Design the piston for a double-acting gripper cylinder, 7 bar, 9 mm stroke, 3,000 a year. It runs in a hard-anodised aluminium bore of 15.975 mm and seals with a 13 x 1.5 mm O-ring at low friction. From above it takes the rod: a 5.97 mm spigot, 2.2 mm long, under a 7.95 mm shoulder, with a washer 13.9 x 0.5 mm between shoulder and piston. Under that washer lies a ring magnet, 14 x 10 x 1.5 mm, which must reach switches outside the cylinder and must not be crushed. A 3.5 x 1 mm O-ring under the spigot stops leakage. An M3 x 10 countersunk screw, head 6.72 mm, comes from below. The piston also guides the rod's lower end against 116 N sideways, or 220 N when someone leans on a fingertip. Every millimetre of height makes the gripper taller.

Brass suits both neighbours: it slides on the anodised bore and does not shield the magnet. The piston is turned, and its ring pocket milled.

It is 5.5 mm high in all. The lower disc carries the seal in a groove 13.4 mm in diameter, which squeezes the cord by only 13% to keep friction low. Above it, a skirt 15.92 mm in diameter does the guiding over about 2.5 mm: 116 / (15.92 × 2.5) = 3 MPa, or under 6 MPa at 220 N. The magnet and washer sit inside the skirt, so they add no length.

The central boss stands 1.6 mm high, 0.1 mm above the magnet, and the screw clamps metal only. Its 6 mm socket is 2.5 mm deep. With the washer in place, 0.8 mm remains under the spigot, which squeezes the small O-ring by 20%. The countersink sinks the screw's head 0.2 mm.

The model, in build123d:

```python
"""Piston."""

from build123d import *

LEAD_IN, EDGE = 0.3, 0.2
PISTON_D, PISTON_DISC, PISTON_LAND = 15.92, 3.4, 0.8  # 0.055 of play in the anodised bore
PISTON_GROOVE_D = 13.4
PISTON_GROOVE_W = 1.85
SKIRT_ID = 14.2  # the skirt is the piston's bearing, and holds magnet and washer
PISTON_BOSS_D, PISTON_BOSS_H = 9.8, 1.6  # higher than the magnet, so that the screw clamps metal only
SOCKET_D, SOCKET_DEPTH = 6, 2.5
SCREW_HOLE = 3.4
SCREW_HEAD_D = 6.72
SCREW_SUNK = 0.2
WASHER_T = 0.5
WASHER_Z = PISTON_DISC + PISTON_BOSS_H  # in the piston
PISTON_H = WASHER_Z + WASHER_T
ON_BASE = (Align.CENTER, Align.CENTER, Align.MIN)
UNDER_FACE = (Align.CENTER, Align.CENTER, Align.MAX)


def countersink(d, mouth):
    """A 90 degree chamfer on a hole, at each current location."""
    Cone(d / 2, mouth / 2, (mouth - d) / 2, align=UNDER_FACE, mode=Mode.SUBTRACT)


def facing(normal, points):
    """Locations at the points, each with its z along the face's normal."""
    return Locations(*[Plane(origin=point, z_dir=normal) for point in points])


with BuildPart() as piston:
    Cylinder(PISTON_D / 2, PISTON_H, align=ON_BASE)
    chamfer(piston.edges().filter_by(GeomType.CIRCLE), LEAD_IN)

    # Seal groove; inside the skirt, a recess for the washer and a ring pocket for the magnet
    with BuildSketch(Plane.XZ):
        with Locations((PISTON_GROOVE_D / 2, PISTON_LAND)):
            Rectangle(PISTON_D, PISTON_GROOVE_W, align=Align.MIN)
        Polygon((0, WASHER_Z), (PISTON_BOSS_D / 2, WASHER_Z), (PISTON_BOSS_D / 2, PISTON_DISC), (SKIRT_ID / 2, PISTON_DISC),
                (SKIRT_ID / 2, PISTON_H - EDGE), (SKIRT_ID / 2 + EDGE, PISTON_H), (0, PISTON_H), align=None)
    revolve(axis=Axis.Z, mode=Mode.SUBTRACT)

    # Socket for the rod's spigot above, countersink for the screw below
    with Locations((0, 0, WASHER_Z)):
        CounterBoreHole(SCREW_HOLE / 2, SOCKET_D / 2, SOCKET_DEPTH)
        countersink(SOCKET_D, SOCKET_D + 2 * LEAD_IN)
    with facing((0, 0, -1), [(0, 0, 0)]):
        countersink(SCREW_HOLE, SCREW_HEAD_D + 2 * SCREW_SUNK)

result = piston.part
```
